This part holds a drone arm's motor, controller and lamp on a 35 ±0.1 mm tube whose axis lies 26.5 mm below the part's flat top, and takes 245 N of lift and 25 N m about the tube, outdoors; 1,500 are needed a year. With positions in mm inboard from the propeller axis / across the arm, a 106 × 49 plate is held on top by M3 at ±47.3/±20.7, four M4 motor screws rise from below on a 40 circle at 45°, the controller is held by M3 at 65 and 77.5/±20.7, and a nozzle bracket hangs from M3 at -21 and 7/5.3. Blind rivets of 4 go into the tube from both sides at -26.7 and -2, level with its axis. Two 4.5 leads and a thin pair come along the top from inboard and turn at 13.5 radius round a guide ring, 35 × 1.2, into the tube's outboard end; a lamp with a 34.8 × 8.5 spigot plugs in at -53, with M2.5 cross screws at -47 and a second thin pair that drops in beside the other leads.

Flange, barrel and pinch lugs share one section along the arm, so the part is a length of 6061-T6 extrusion, bored and milled. The flange is 49 × 6 and the barrel 39 across, joined by a neck of 7 mm radius.

The bore is 35.1, the size of the largest tube, which goes in with the pinch screws loose. It leaves a wall of 1.95. A slit of 2 parts the lugs: 6 thick for the heads of three M4 pinch screws, 8 thick for their threads. A shoulder of 33.1 bore stops the guide ring.

The leads lie in a trough and gutter cut into the flange and drop through a window 20.5 × 18. Keeping the window short leaves a web of 5.25 over the rest of the grip, which carries the pinch. The motor screws pass up through the barrel and seat with 3 mm of flange above their heads, so they go in before the tube.

CAD program (CadQuery, mm):

```python
"""Clamp. X runs inboard from the propeller axis, Y across the arm and Z up; Z = 0 is the top of the 7 thick plate, so the clamp's flat top lies at Z = -7."""

import cadquery as cq
from math import asin, cos, degrees, radians, sin, sqrt

PITCH = {2.5: 0.45, 3: 0.5, 4: 0.7}
CLEAR = {2.5: 2.9, 3: 3.4, 4: 4.5}
COUNTERBORE = {3: 6, 4: 7.6}
SINK_RATIO = 2.24  # ISO 10642 head
LEAD_IN, EDGE_BREAK = 0.5, 0.5
MOTOR_BOLT_R = 20
DIAGONALS = (45, 135, 225, 315)
DECK_W, DECK_END, DECK_CORNER, PLATE_T = 49, 53, 4, 7
DECK_BOLT_X = 47.3
DECK_BOLT_Y = 20.7
FORK_FROM = 33
FORK_W = 33
FUNNEL_FROM = 19
PLATE_FILLET = 4.5
FLANGE_LOW, BRIDGE_END, BRIDGE_NOSE = -13, 90, 2.5
TUBE_D, TUBE_Z, BARREL_R, NECK_R = 35, -33.5, 19.5, 7  # arm tube of 35
BORE_D = TUBE_D + 0.1  # a tube of 35 +-0.1 slides in by hand
MOUTH_D = BORE_D + 2 * LEAD_IN
MOUTH_X, SWEEP_R = 34, 33
TUBE_END, TUBE_STOP_D, TUBE_STOP_L = -34.8, 33.1, 4  # the arm tube ends two rivet diameters past the outer rivets
GUIDE_RIM = 1.2
TUBE_STOP = TUBE_END - GUIDE_RIM
LUG_HEAD_Y, LUG_NUT_Y, LUG_LOW, LUG_FROM, LUG_FILLET, LUG_ROOT, SLIT_W = -7, 9, -60.5, -32, 4.5, 1, 2
RIB_LOW, RIB_NOSE = TUBE_Z - BARREL_R, 1.2
PINCH_X, PINCH_Z = (-26.5, -1.5, 23.5), -56.6
NOZZLE_X, NOZZLE_Y, NOZZLE_THREAD = (-21, 7), 5.3, 5.5
KEYHOLE_X, KEYHOLE_W, KEYHOLE_L = -44.3, 7.5, 12.5
RIVET_X, RIVET_D = (-26.7, -2), 4.1  # for blind rivets of 4 through the arm tube
LENS_SCREW_X, LENS_SCREW_PROUD = -47, 0.2
KEY_SLOT_W, KEY_SLOT_L, KEY_SLOT_Z, KEY_SLOT_FLOOR, MOTOR_SCREW_SEAT = 8.4, 34, -33, 10, -10
WINDOW_FROM, WINDOW_TO, WINDOW_W, WINDOW_CORNER = -42.5, -22, 18, 6  # way of the leads into the barrel, whose top stays shut beyond it to carry the pinch
TROUGH_FLOOR = -10.7
HOOD_BOLT_X = (-25, -12.5)


def polar(r, angle):
    return r * cos(radians(angle)), r * sin(radians(angle))


def both_sides(xs, y):
    return [(x, side * y) for x in xs for side in (-1, 1)]


MOTOR_BOLTS = [polar(MOTOR_BOLT_R, a) for a in DIAGONALS]
DECK_BOLTS = both_sides((-DECK_BOLT_X, DECK_BOLT_X), DECK_BOLT_Y)
HOOD_BOLTS = both_sides(HOOD_BOLT_X, DECK_BOLT_Y)
BRIDGE_BOLTS = [(BRIDGE_END + x, y) for x, y in HOOD_BOLTS]


def bay(x0, x1, width, corner, depth):
    """Rounded pocket from x0 to x1, centred on the arm, down from Z = 0."""
    return (
        cq.Workplane("XY")
        .center((x0 + x1) / 2, 0)
        .rect(x1 - x0, width)
        .extrude(-depth)
        .edges("|Z")
        .fillet(corner)
    )


def blind_thread(size, depth):
    """Room of a blind tapped hole, up from its broken mouth, with the tap drill's run-out."""
    r, drill_r = size / 2, (size - PITCH[size]) / 2
    end = depth + 3 * PITCH[size]
    return (
        cq.Workplane("XZ")
        .polyline([(0, 0), (r + EDGE_BREAK, 0), (r, EDGE_BREAK), (r, depth), (drill_r, depth), (drill_r, end), (0, end)])
        .close()
        .revolve(360, (0, 0), (0, 1))
    )


def cross_hole(x, d, mouth_d, mouth_y):
    """Hole across the barrel at x, countersunk at 90 degrees on both sides."""
    r, mouth_r = d / 2, mouth_d / 2
    sink_y = mouth_y - (mouth_r - r)
    return (
        cq.Workplane("XY", origin=(x, 0, TUBE_Z))
        .polyline([(0, -mouth_y), (mouth_r, -mouth_y), (r, -sink_y), (r, sink_y), (mouth_r, mouth_y), (0, mouth_y)])
        .close()
        .revolve(360, (0, 0), (0, 1))
    )


def extrusion():
    """The extrusion's outside, drawn in (Y, Z): flange, neck, barrel and lugs."""
    neck_z = FLANGE_LOW - NECK_R
    neck_y = sqrt((BARREL_R + NECK_R) ** 2 - (neck_z - TUBE_Z) ** 2)
    share = BARREL_R / (BARREL_R + NECK_R)
    waist_y, waist_z = neck_y * share, TUBE_Z + (neck_z - TUBE_Z) * share
    slope = degrees(asin((neck_z - TUBE_Z) / (BARREL_R + NECK_R)))
    dy, dz = polar(NECK_R, 135 + slope / 2)
    mid_y, mid_z = neck_y + dy, neck_z + dz
    head_z = TUBE_Z - sqrt(BARREL_R**2 - LUG_HEAD_Y**2)
    nut_z = TUBE_Z - sqrt(BARREL_R**2 - LUG_NUT_Y**2)
    return (
        cq.Workplane("YZ", origin=(-DECK_END, 0, 0))
        .moveTo(-DECK_W / 2, -PLATE_T)
        .lineTo(DECK_W / 2, -PLATE_T)
        .lineTo(DECK_W / 2, FLANGE_LOW + EDGE_BREAK)
        .lineTo(DECK_W / 2 - EDGE_BREAK, FLANGE_LOW)
        .lineTo(neck_y, FLANGE_LOW)
        .threePointArc((mid_y, mid_z), (waist_y, waist_z))
        .threePointArc((BARREL_R, TUBE_Z), (LUG_NUT_Y, nut_z))
        .lineTo(LUG_NUT_Y, LUG_LOW + EDGE_BREAK)
        .lineTo(LUG_NUT_Y - EDGE_BREAK, LUG_LOW)
        .lineTo(LUG_HEAD_Y + EDGE_BREAK, LUG_LOW)
        .lineTo(LUG_HEAD_Y, LUG_LOW + EDGE_BREAK)
        .lineTo(LUG_HEAD_Y, head_z)
        .threePointArc((-BARREL_R, TUBE_Z), (-waist_y, waist_z))
        .threePointArc((-mid_y, mid_z), (-neck_y, FLANGE_LOW))
        .lineTo(-DECK_W / 2 + EDGE_BREAK, FLANGE_LOW)
        .lineTo(-DECK_W / 2, FLANGE_LOW + EDGE_BREAK)
        .close()
        .extrude(DECK_END + BRIDGE_END)
        .edges("|X")
        .edges(cq.selectors.BoxSelector((-DECK_END, LUG_HEAD_Y - 1, LUG_LOW + 1), (BRIDGE_END, LUG_NUT_Y + 1, TUBE_Z)))
        .fillet(LUG_ROOT)
    )


def mouth_cut():
    """What is cut away inboard of the barrel, drawn in (X, Z)."""
    return (
        cq.Workplane("XZ", origin=(0, DECK_W, 0))
        .polyline([(MOUTH_X, FLANGE_LOW), (MOUTH_X, LUG_LOW - 10), (BRIDGE_END + 10, LUG_LOW - 10), (BRIDGE_END + 10, FLANGE_LOW)])
        .close()
        .extrude(2 * DECK_W)
        .edges("|Y")
        .edges("<X")
        .edges(">Z")
        .fillet(SWEEP_R)
    )


def lug_cut():
    """What is cut off the lugs at the lamp's end, drawn in (X, Z)."""
    return (
        cq.Workplane("XZ", origin=(0, DECK_W, 0))
        .polyline([(-DECK_END - 10, RIB_LOW + RIB_NOSE + 10), (-DECK_END - 10, LUG_LOW - 10), (LUG_FROM, LUG_LOW - 10), (LUG_FROM, RIB_LOW),
                   (-DECK_END + RIB_NOSE, RIB_LOW)])
        .close()
        .extrude(2 * DECK_W)
        .edges("|Y")
        .edges(">X")
        .edges(">Z")
        .fillet(LUG_FILLET)
    )


def deck_corners():
    """What is cut off the flange's two corners at the lamp's end."""
    plate = cq.Workplane("XY").rect(2 * DECK_END, DECK_W).extrude(TUBE_Z).edges("|Z and <X").fillet(DECK_CORNER)
    return cq.Workplane("XY").center(-DECK_END, 0).rect(2 * DECK_CORNER, DECK_W + 2).extrude(TUBE_Z).cut(plate)


def bore():
    """Room of the arm tube, with its stop and a lead-in at both ends, drawn in (X, radius)."""
    bore_r, mouth_r, stop_r = BORE_D / 2, MOUTH_D / 2, TUBE_STOP_D / 2
    return (
        cq.Workplane("XZ", origin=(0, 0, TUBE_Z))
        .polyline([
            (-DECK_END, 0),
            (-DECK_END, mouth_r),
            (-DECK_END + LEAD_IN, bore_r),
            (TUBE_STOP - TUBE_STOP_L, bore_r),
            (TUBE_STOP - TUBE_STOP_L, stop_r),
            (TUBE_STOP, stop_r),
            (TUBE_STOP, bore_r),
            (MOUTH_X - LEAD_IN, bore_r),
            (MOUTH_X, mouth_r),
            (BRIDGE_END, mouth_r),
            (BRIDGE_END, 0),
        ])
        .close()
        .revolve(360, (0, 0), (1, 0))
    )


def key_slots(side):
    """Slots in the barrel's side that let the motor screws and their key through."""
    return (
        cq.Workplane("XZ", origin=(0, side * KEY_SLOT_FLOOR, 0))
        .pushPoints([(x, KEY_SLOT_Z) for x, y in MOTOR_BOLTS if y > 0])
        .slot2D(KEY_SLOT_L, KEY_SLOT_W, 90)
        .extrude(-side * DECK_W)
    )


def trough():
    return bay(FUNNEL_FROM, BRIDGE_END + 4 * PLATE_FILLET, FORK_W, PLATE_FILLET, -TROUGH_FLOOR)


def gutter():
    """Carries the trough on over the barrel, to the window."""
    return bay(WINDOW_FROM, FORK_FROM, WINDOW_W, WINDOW_CORNER, -TROUGH_FLOOR)


clamp = extrusion().cut(deck_corners())
clamp = clamp.faces(">X").edges(">Z").fillet(BRIDGE_NOSE)
clamp = clamp.cut(mouth_cut()).cut(lug_cut()).cut(bore())

# slit
clamp = clamp.cut(
    cq.Workplane("XY", origin=(0, 0, LUG_LOW)).box(2 * BRIDGE_END, SLIT_W, TUBE_Z - LUG_LOW, centered=(True, True, False))
)
clamp = clamp.cut(
    cq.Workplane("XY", origin=(KEYHOLE_X, 0, LUG_LOW)).slot2D(KEYHOLE_L, KEYHOLE_W, 90).extrude(TUBE_Z - LUG_LOW)
)
clamp = clamp.cut(bay(WINDOW_FROM, WINDOW_TO, WINDOW_W, WINDOW_CORNER, -TUBE_Z))
for lead_way in (trough(), gutter()):
    clamp = clamp.cut(lead_way)
for side in (-1, 1):
    clamp = clamp.cut(key_slots(side))

motor_bolts = cq.Workplane("XY", origin=(0, 0, LUG_LOW)).pushPoints(MOTOR_BOLTS)
clamp = clamp.cut(motor_bolts.circle(COUNTERBORE[4] / 2).extrude(MOTOR_SCREW_SEAT - LUG_LOW))
clamp = clamp.cut(motor_bolts.circle(CLEAR[4] / 2).extrude(-LUG_LOW))

clamp = clamp.cut(
    cq.Workplane("XY", origin=(0, 0, -PLATE_T))
    .pushPoints(DECK_BOLTS + BRIDGE_BOLTS)
    .circle(3 / 2)
    .extrude(-(-PLATE_T - FLANGE_LOW + NECK_R / 4))
)
for x in NOZZLE_X:
    clamp = clamp.cut(blind_thread(3, NOZZLE_THREAD).translate((x, NOZZLE_Y, LUG_LOW)))

pinch = cq.Workplane("XZ").pushPoints([(x, PINCH_Z) for x in PINCH_X])
clamp = clamp.cut(pinch.circle(CLEAR[4] / 2).extrude(-LUG_HEAD_Y))
clamp = clamp.cut(pinch.circle(4 / 2).extrude(-LUG_NUT_Y))

for x in RIVET_X:
    clamp = clamp.cut(cross_hole(x, RIVET_D, RIVET_D + 4 * EDGE_BREAK, BARREL_R + EDGE_BREAK))
clamp = clamp.cut(cross_hole(LENS_SCREW_X, CLEAR[2.5], 2.5 * SINK_RATIO, BARREL_R + LENS_SCREW_PROUD))

result = clamp
```
